A 2 kg camera turret hangs under the nose of an unmanned helicopter, ahead of where the lower frame ends. Something has to reach forward and hold it.

- Datum: the turret's upright axis, x toward the tail.
- The frame's two level box tubes start at x = 91. They are 30 mm wide, centred 150 mm to each side, and a cross tube joins their front ends. All tops are at one height.
- Frame posts stand on the tubes from x = 166 on.
- The turret hangs from four rubber mounts on a 52 mm square. Their upper faces are level with the tube tops, and each takes an M4 screw from above.
- A 12 mm socket sits on the axis, just below the mounts' upper faces; its cable leaves upward.
- Worst load: 3 g in a landing, 60 N.
- Permanent joint to the frame; 24 a year.

Tube tops and rubber mounts lie at the same height, so a flat plate does the job: 3 mm 5052-H32, cut by laser and welded to the tubes.

It is a tapered tongue. At the front it is only 90 mm wide, enough round the four 4.5 mm screw holes. From there it widens to 320 mm at x = 91, where the frame begins and the bending is greatest. There, 60 N x 91 mm = 5.5 N m on a section of 320 x 3 mm gives 11 MPa. The thickness is for stiffness under the camera and for welding, not for strength.

Behind that line the plate runs on to x = 151, so each side has 60 mm of tube to weld to and still stops 15 mm short of the posts. A 30 mm hole on the axis lets the cable and its plug through. The front corners are rounded at 16 mm.

The part in build123d (millimetres):

```python
"""Camera plate."""

import math
from build123d import *

CLEAR = {3: 3.4, 4: 4.5, 5: 5.5, 6: 6.6, 8: 9, 10: 11}  # ISO 273, medium
BOX = 30
TRUSS_Y = 150
LOWER_X = (-1230, 630)
FIRST_POST, BAY, BRACE_RISES = -1140, 340, (1, -1, 1, -1, 1, 1)
CAMERA_PLATE_T = 3
CAMERA_AT = (-1321, 0, 564)
CAMERA_SCREWS = 26


def outline(points, plane=Plane.XY):
    """A face through (u, v) or (u, v, corner radius)."""
    corners, edges = [], []
    for before, point, after in zip([points[-1], *points], points, [*points[1:], points[0]]):
        here, radius = Vector(*point[:2]), point[2] if len(point) > 2 else 0
        a, b = (Vector(*before[:2]) - here).normalized(), (Vector(*after[:2]) - here).normalized()
        back = radius / math.tan(math.radians(a.get_angle(b)) / 2) if radius else 0
        corners.append((here + a * back, here + b * back, -a))
    for (start, end, way), following in zip(corners, [*corners[1:], corners[0]]):
        if (end - start).length > 1e-6:
            edges.append(Edge.make_tangent_arc(start, way, end))
        if (following[0] - end).length > 1e-6:
            edges.append(Edge.make_line(end, following[0]))
    face = Face(Wire(edges))
    return plane * (face if face.normal_at().Z > 0 else -face)


def both_sides(half):
    """The corners of a polygon that is symmetric about its first axis."""
    return [*half, *((p[0], -p[1], *p[2:]) for p in half[::-1])]


def corners(x, y, z=0, down=False):
    """Four places about the z axis, looking up or down."""
    return [Pos(i * x, j * y, z) * Rot(180 * down, 0, 0) for i in (-1, 1) for j in (-1, 1)]


OUTER_Y = TRUSS_Y + BOX / 2
POST_X = [FIRST_POST + BAY * k for k in range(len(BRACE_RISES))]

root, rear = LOWER_X[0] - CAMERA_AT[0], POST_X[0] - BOX - CAMERA_AT[0]
with BuildPart() as plate:
    extrude(outline(both_sides([(-45, 45, 16), (root, OUTER_Y - 5, 10), (rear, OUTER_Y - 5, 6)])), CAMERA_PLATE_T)
    Hole(15)
    with Locations(*corners(CAMERA_SCREWS, CAMERA_SCREWS)):
        Hole(CLEAR[4] / 2)

result = plate.part
```
